This wall closes the right side of a beach robot's electronics box, and the battery comes out through it. Datum: middle of its lower edge; x to the rear, z up.

- Floor and end walls are one folded sheet of 5052 aluminium, 1.5 thick, 480 long outside, with 3.5 mm outer bends. The box's rim lies at z 314.5.
- The battery, 125 wide and 76 high, slides on a shelf at z 83, with its middle at x 12. A strap and fingers need room above it.
- A hatch laps the opening by 16 mm all round. It squeezes a foam gasket and is screwed to M4 clinch standoffs, which need 7.1 mm holes.
- Three fuse holders, M16 thread and 18 mm caps, are changed from outside. The first sits at x -23.
- The shelf puts 70 N on the wall in a bump.
- Salt spray. Two a year.

The wall is joined to aluminium neighbours along all four edges and must be tight, so it is the same 1.5 mm 5052 sheet, welded in and powder coated with the box. It is 480 x 314.5 mm, and its lower corners follow the 3.5 mm bends.

The battery's opening is 129 x 90 mm. That leaves 2 mm at each side of the battery and 14 mm above it for strap and fingers. Its lower edge is level with the shelf, so nothing catches as the battery slides out.

Six standoff holes stand 8 mm outside the opening, in the middle of the hatch's lap, with gasket on both sides of each. Three along the top and three along the bottom keep the hatch flat.

The fuse holes are 16.2 mm, at z 215, above the hatch. At 40 mm apart they leave 22 mm between caps for fingers. A laser cuts all of it in one go.

CAD program (FreeCAD, mm):

```python
"""Right box side."""

import FreeCAD as App
import Part
from FreeCAD import Vector

TYRE_D = 400
AXLE_Z = TYRE_D / 2
RAIL_H = 80
DECK = AXLE_Z + RAIL_H / 2
BOX_X = 240
BOX_H = 320
BOX_T = 1.5
BOX_R = 2
GASKET_GAP = 2.5
SPACER_HOLE = 7.1
WALL_H = BOX_H - GASKET_GAP - 2 * BOX_T
BATTERY = (240, 125, 76)
BATTERY_AT = (12, 35, 323)
POLE_Y = 35
HATCH_OPENING = (BATTERY[1] + 4, 90)
HATCH_LAP = 16
HATCH_AT = (BATTERY_AT[0], BATTERY_AT[2] + HATCH_OPENING[1] / 2)  # x, and height above the ground; the wall's lower edge is at DECK
HATCH_SCREWS = [(k * (HATCH_OPENING[0] + HATCH_LAP) / 2, up * (HATCH_OPENING[1] + HATCH_LAP) / 2) for k in (-1, 0, 1) for up in (-1, 1)]
FUSES, FUSE_Z = {name: BATTERY_AT[0] - POLE_Y - 40 * k for k, name in enumerate(("Fuse holder", "Small fuse holder", "Stop fuse holder"))}, 455  # x in the right side, their caps outside
PANEL_HOLE = 16.2


def block(x0, x1, y0, y1, z0, z1, r=0):
    """A box between these limits, with its edges along z rounded."""
    box = Part.makeBox(x1 - x0, y1 - y0, z1 - z0, Vector(x0, y0, z0))
    if r:
        box = box.makeFillet(r, [e for e in box.Edges if abs(e.tangentAt(e.FirstParameter).z) > 0.99])
    return box


def make_left_box_side():
    """Drawn flat, with y up."""
    side = block(-BOX_X, BOX_X, 0, 2 * BOX_H, -BOX_T / 2, BOX_T / 2, BOX_R + BOX_T)
    return side.cut(block(-BOX_X - 1, BOX_X + 1, WALL_H, 2 * BOX_H + 1, -BOX_T, BOX_T))


def hole(x, y, d):
    return Part.makeCylinder(d / 2, 2 * BOX_T, Vector(x, y, -BOX_T))


w, h = (size / 2 for size in HATCH_OPENING)
hatch_x, hatch_y = HATCH_AT[0], HATCH_AT[1] - DECK
cuts = [block(hatch_x - w, hatch_x + w, hatch_y - h, hatch_y + h, -BOX_T, BOX_T, 3)]
cuts += [hole(hatch_x + x, hatch_y + y, SPACER_HOLE) for x, y in HATCH_SCREWS]
cuts += [hole(x, FUSE_Z - DECK, PANEL_HOLE) for x in FUSES.values()]

result = make_left_box_side().cut(cuts).removeSplitter()
Part.show(result)
```
